A cable jack is closed by two doors. This one, below, drives the wire cap and carries a lock spring and a sliding cable clamp. All sizes in mm from the middle of the jack's front face, y back, z up.

- Hinge trough 1.35 wide at y 14.4, z -8.4; lips at x 2.0 to 7.35 each side, back to y 19.4.
- Housing's collar: back at y 16.1; two pads on it, 0.14 high, stop the door when shut.
- Wire cap: back at y 24.8 when shut, 14.4 wide; pushed with 100 N.
- Lock spring, 0.25 thick: foot at z -8.7 with 1.3 holes at x ±3.9, y 26.3; upright's front at y 28.65. It may move forward 0.9, no more.
- Clamp: plate 0.9 thick and 11.2 wide, front at y 29.9, sliding 3.75 upward from z -8.7; its boss, radius 4.8 about z -4.4, reaches y 31.8.
- Upper door: catch bars behind y 28.9, down to z -3.1; legs from y 32.0, with webs ahead of them at the sides that slope from y 31.0 at z 0 to y 32.0 at z -1.3.
- Conducting.
- 500,000 a year.

I cast this door in zinc and plate it with nickel. All its cast features open along one pull, so a plain two-part die makes it.

A 1.2 bar at the front end is the hinge. The shoulders start at y 24.8, where they meet the cap, and run back to y 27.75. Their backs therefore stop the lock spring after 0.9, before it can be overbent.

Two studs, 1.2 in diameter, pass through the spring's foot and are staked over it. The program draws them staked, with heads 1.7 across; the die must cast them plain, 1.2 across and 1.55 tall, which holds the metal for the heads.

A guide across the rear holds the clamp's plate in a slot 1.05 deep and 11.6 wide, and the roof at z -8.7 is its lower stop. An opening 10.1 wide lets the clamp's body through; a small screwdriver can reach the lock spring by the same way. The rear wall ends at z -3.3, 0.2 below the upper door's catch bars, and is recessed round the boss.

The part in CadQuery (millimetres):

```python
"""Lower door. Drawn roof up, and turned over at the end. The backs of its shoulders keep the lock spring from being overbent."""

from math import radians, sin, tan
import cadquery as cq

DRAFT, CORE_DRAFT = 0.5, 1                    # outside and inside
LEAN, CORE_LEAN = tan(radians(DRAFT)), tan(radians(CORE_DRAFT))
EDGE, CORE_R = 0.15, 0.3                      # outer edges and inside corners
GAP, PLAY = 0.1, 0.2                          # seams and clearances a side; spare way at catches and seats
SIDES = (-1, 1)
BODY_W = 16.6
COLLAR_END = 16.1
RIDGE_Y = 10.6
HINGE_Y = 14.4
HINGE_Z = 8.4
BAR_D = 1.2
SEAT_END = 19.4
DOOR_H, DOOR_INSIDE, ROOF_Z, DOOR_R = 9.6, 7.6, 8.7, 2.0
UPPER_END, LOWER_END, CORNER = 33.6, 31.9, (1.0, 1.3)
LOWER_BACK = 30.8
LENGTH = 38.0
PUSHER_X = 5.5
LEG_X = 4.95
RECESS_X = 5.3
RECESS_Z = -5.2
RECESS_DEPTH = 0.5
GUIDE_Y = 29.1
GUIDE_X = 5.7
SADDLE_Y = 29.9
LOCK_Y = 28.9
BARB_H = 0.6
BARB_FOOT = (30.4, -3.1)
LOCK_SPARE = 0.3
LOCK_T = 0.25
LOCK_STOP = LOCK_Y - LOCK_T - BARB_H - LOCK_SPARE
STUDS = [(s * 3.9, 26.3) for s in SIDES]
STUD_D = 1.2
STUD_HEAD = (1.7, 0.65)
CAP_BACK = 24.8

# looks down from the roof, so its y runs forward
UNDER_ROOF = cq.Plane(origin=(0, 0, ROOF_Z), xDir=(1, 0, 0), normal=(0, 0, -1))
# beside the door, for profiles that run right across it
BESIDE = cq.Plane(origin=(-BODY_W, 0, 0), xDir=(0, 1, 0), normal=(1, 0, 0))


def forward(y):
    return cq.Workplane("XZ", origin=(0, y, 0))


def span(plane, u0, u1, v0, v1):
    return (
        cq.Workplane(plane)
        .moveTo((u0 + u1) / 2, (v0 + v1) / 2)
        .rect(abs(u1 - u0), abs(v1 - v0))
    )


def symmetric(*edge):
    """One outline from an edge and its mirror image across the middle."""
    return [*edge, *[(-u, v) for u, v in edge[::-1]]]


def door_shell(end, back, heel):
    """What both doors share, roof up: channel, window, hinge bar and shoulders for the cap."""
    front, point = COLLAR_END + GAP, HINGE_Y - BAR_D / 2 / sin(radians(45))
    knee, window = HINGE_Z - (front - point), DOOR_INSIDE - ROOF_Z * CORE_LEAN

    body = (
        span("XY", -BODY_W / 2, BODY_W / 2, RIDGE_Y, end)
        .extrude(DOOR_H, taper=DRAFT)
        .faces(">Z").edges(">Y").fillet(DOOR_R)
    )
    body = (
        body.edges()
        .filter(lambda e: abs(e.Center().x) > DOOR_INSIDE and e.Center().z > 1 and e.Center().y > front)
        .fillet(EDGE)
    )

    # hinge bar, right across the door; its front is the tip of the nose
    bar = (
        cq.Workplane(BESIDE)
        .moveTo(HINGE_Y, HINGE_Z)
        .circle(BAR_D / 2)
        .extrude(2 * BODY_W)
        .intersect(body)
    )

    # the nose turns about the bar, and its flanks run tangent to it
    touch = BAR_D / 2 * sin(radians(45))
    nose = (
        cq.Workplane(BESIDE)
        .polyline([
            (front + knee * LEAN, 0), (LENGTH, 0), (LENGTH, 2 * HINGE_Z), (point + HINGE_Z, 2 * HINGE_Z),
            (HINGE_Y - touch, HINGE_Z + touch), (HINGE_Y - touch, HINGE_Z - touch), (front, knee),
        ])
        .close()
        .extrude(2 * BODY_W)
    )
    door = body.intersect(nose)

    # channel
    channel = (
        span("XY", -DOOR_INSIDE, DOOR_INSIDE, RIDGE_Y, back)
        .extrude(ROOF_Z, taper=CORE_DRAFT)
        .edges()
        .filter(lambda e: e.Center().z > 1 and e.Center().y > front)
        .fillet(CORE_R)
    )
    door = door.cut(channel)

    opening = (
        span("XY", -window, window, RIDGE_Y, SEAT_END + 2 * GAP)
        .extrude(DOOR_H)
        .translate((0, 0, HINGE_Z - BAR_D))
    )
    door = door.cut(opening).union(bar)

    # shoulders that drive the cap home
    for s in SIDES:
        shoulder = span(UNDER_ROOF, s * PUSHER_X, s * (DOOR_INSIDE + 2 * GAP), -CAP_BACK, -heel)
        door = door.union(shoulder.extrude(ROOF_Z - GAP, taper=DRAFT))
    return door


door = door_shell(LOWER_END, LOWER_BACK, LOCK_STOP)

# guide for the saddle
guide = span(UNDER_ROOF, -DOOR_INSIDE - 2 * GAP, DOOR_INSIDE + 2 * GAP, -GUIDE_Y, -LOWER_BACK - 2 * GAP)
door = door.union(guide.extrude(ROOF_Z - CORNER[1], taper=DRAFT))
slot = span("XY", -GUIDE_X - GAP, GUIDE_X + GAP, SADDLE_Y - GAP, LOWER_BACK + GAP / 2)
door = door.cut(slot.extrude(ROOF_Z, taper=DRAFT))

# opening for the saddle; a screwdriver reaches the lock spring through it
opening = span("XY", -LEG_X - GAP, LEG_X + GAP, LOCK_Y - LOCK_T, UPPER_END)
door = door.cut(opening.extrude(DOOR_H, taper=DRAFT))

# the rear wall ends below the catch bars
low = PLAY - BARB_FOOT[1]
below = (
    forward(UPPER_END)
    .polyline(symmetric(
        (DOOR_INSIDE, 0), (DOOR_INSIDE - GAP / 2, low), (GUIDE_X - GAP, low), (GUIDE_X - GAP, CORNER[1])
    ))
    .close()
    .extrude(UPPER_END - LOCK_Y)
)
door = door.cut(below)

# recess round the saddle's boss
floor = (
    span(BESIDE, CAP_BACK, LOWER_END - RECESS_DEPTH, 0, DOOR_H + GAP / 5)
    .extrude(2 * BODY_W)
    .edges(">Y and >Z").fillet(DOOR_R - RECESS_DEPTH)
)
recess = (
    forward(LOWER_END)
    .polyline(symmetric((RECESS_X, -RECESS_Z), (RECESS_X + GAP, DOOR_H + 1)))
    .close()
    .extrude(DOOR_R)
    .cut(floor)
)
door = door.cut(recess)

corner = (
    cq.Workplane(BESIDE)
    .polyline([(LOWER_END - CORNER[0], 0), (LOWER_END, 0), (LOWER_END, CORNER[1])])
    .close()
    .extrude(2 * BODY_W)
)
door = door.cut(corner)

# studs staked over the lock spring
for z, d, height in ((ROOF_Z, STUD_D, LOCK_T), (ROOF_Z - LOCK_T, *STUD_HEAD)):
    studs = cq.Workplane("XY", origin=(0, 0, z)).pushPoints(STUDS).circle(d / 2).extrude(-height)
    door = door.union(studs)

result = door.mirror("XY")
```
